- End piece of a pipe that spreads wet putty along a skimming blade.
- The pipe is stainless steel 304, 20 mm outside and 16 mm inside. Datum: its cut end. It lies against a flat plate, the blade's holder, which runs 38 mm past that end.
- A stainless screw plug, M14 x 1.5 with 12 mm of thread and a 19 mm head, closes the end on a copper ring 18 mm across and 1.5 mm thick.
- With the plugs out at both ends, a brush must go straight through the pipe after each shift.
- Pressure: up to 200 bar.
- Two per pipe, 300 a year. The joint to the pipe is never opened.

At 200 bar the pressure over the 18 mm ring pushes the plug out with 5.1 kN. The pipe's 2 mm wall can't hold an M14 thread, so the end needs a thicker piece, and 304 welds to the pipe and doesn't rust in wet putty.

I keep the pipe's 20 mm outside, which leaves 3 mm of wall round the thread. The 5.1 kN gives 32 MPa along that wall, and the pressure about 58 MPa round it. The cap is 14 mm long. The plug engages 10.5 mm after its ring, and stops short of the pipe.

A 15.8 mm spigot, 2.5 mm long, centres the cap in the pipe. A 1.5 mm chamfer behind it makes the groove for a butt weld. The bead is ground flush with the 20 mm outside, or it would hold the pipe off the plate. The blank is turned from bar, but drilled and tapped only after welding, because the heat would distort a finished thread. The 12.5 mm opening lets the brush through. Stainless threads gall on each other, and a seized plug would cost the whole pipe, so I have the plug's thread coated with metal-free anti-seize paste at the first fitting and each time it goes back in. Putty gets into the thread as far as the ring, so both threads are brushed clean first. The coat is thin, to keep paste out of the putty.

CAD program (CadQuery, mm):

```python
"""Header cap."""

import cadquery as cq

LEAD_IN = 0.5
HEADER = 20
HEADER_WALL = 2
CAP_L = 14


def make_header_cap():  # the plug's thread gets anti-seize paste at every fitting
    """Butt welded in a groove over its spigot, and tapped M14 x 1.5: with both plugs out, a brush goes straight through the header."""
    spigot = HEADER - 2 * HEADER_WALL - 0.2
    plug_end = cq.Workplane("XY").circle(spigot / 2).extrude(-2.5).faces("<Z").edges().chamfer(0.3)
    end = (
        cq.Workplane("XY")
        .circle(HEADER / 2)
        .extrude(CAP_L)
        .faces("<Z").edges().chamfer(1.5)
        .faces(">Z").edges().chamfer(LEAD_IN)
        .union(plug_end)
    )
    return end.faces(">Z").workplane(origin=(0, 0, CAP_L)).cboreHole(12.5, 14, CAP_L)


result = make_header_cap()
```
